A trim panel runs across the top of each switchboard section, above the doors. It carries nothing but itself. It should look as solid as the doors, with no screws or open corners in sight.

Measured from the floor, the doors end at 2,128 mm, and the roof's front edge, which the panel should hide, reaches up to 2,199.5 mm. The section is 1,000 mm wide. The doors' faces stand 22 mm in front of the frame, and the panel's face must be flush with them.

Two round bosses, 16 mm across, come forward 20 mm from the frame to the panel's back and hold it. They sit 150 and 850 mm from the section's left, at a height of 2,158 mm, and are bolted from inside the frame.

Dry room, up to 40 °C. Two go on every board, 400 a year in all.

As the bosses hold the panel from behind, its face needs no holes. It is a shallow pan, laser-cut and folded from 2 mm DC01 steel and powder-coated red once the bosses are welded to its back.

The pan is 22 mm deep, so its lower and end flanges touch the frame, and its upper one the roof's edge, while its face is flush with the doors. Inside, that leaves 20 mm, the length of the bosses. Flanges and bosses therefore meet the frame together, and tightening the bolts does not pull the face hollow.

The flanges run round all four edges and stiffen a strip that is held at only two points, 700 mm apart. The end flanges lap over the ends of the long ones with a gap of 0.4 mm, which closes the corners behind the bends. At the face, folding alone would leave them open: the bends stop 4 mm short of each corner, which makes a notch 4 mm square and 5 mm deep. All four notches are therefore filled with weld and ground to the round of the bends before the panel is coated.

It is 70 mm high, from 2,130 to 2,200 mm. That leaves 2 mm above the doors and covers the roof's edge. At 990 mm long it stops 5 mm short of the section's side at each end.

The model, in CadQuery:

```python
"""Header, lying face up: x runs from the section's left side, y up from the panel's lower edge, which hangs 2,130 mm above the floor, and z = 0 is its face."""

import cadquery as cq

WIDTH = 1000
SHEET = 2
FACE_Y = -22
HEADER_H, HEADER_EDGE = 70, 5


def block(x0, y0, z0, x1, y1, z1):
    """A box between two corners."""
    return cq.Workplane("XY", origin=(x0, y0, z0)).box(x1 - x0, y1 - y0, z1 - z0, centered=False)


def closed_pan(x0, y0, x1, y1, depth):
    """A pan whose side flanges lap over the ends of the other two; the inside radius is SHEET."""
    # The face and its bends, with the corners filled with weld and ground to the bends' round
    low = -2.5 * SHEET
    inside = block(x0 + SHEET, y0 + SHEET, low, x1 - SHEET, y1 - SHEET, -SHEET)
    pan = block(x0, y0, low, x1, y1, 0).faces(">Z").edges().fillet(2 * SHEET)
    pan = pan.cut(inside.faces(">Z").edges().fillet(SHEET))
    for x in (x0, x1 - SHEET):
        pan = pan.union(block(x, y0, -depth, x + SHEET, y1, -2.5 * SHEET))
    for y in (y0, y1 - SHEET):
        pan = pan.union(
            block(x0 + SHEET + 0.4, y, -depth, x1 - SHEET - 0.4, y + SHEET, -2.5 * SHEET)
        )
    return pan


result = closed_pan(HEADER_EDGE, 0, WIDTH - HEADER_EDGE, HEADER_H, -FACE_Y)
```
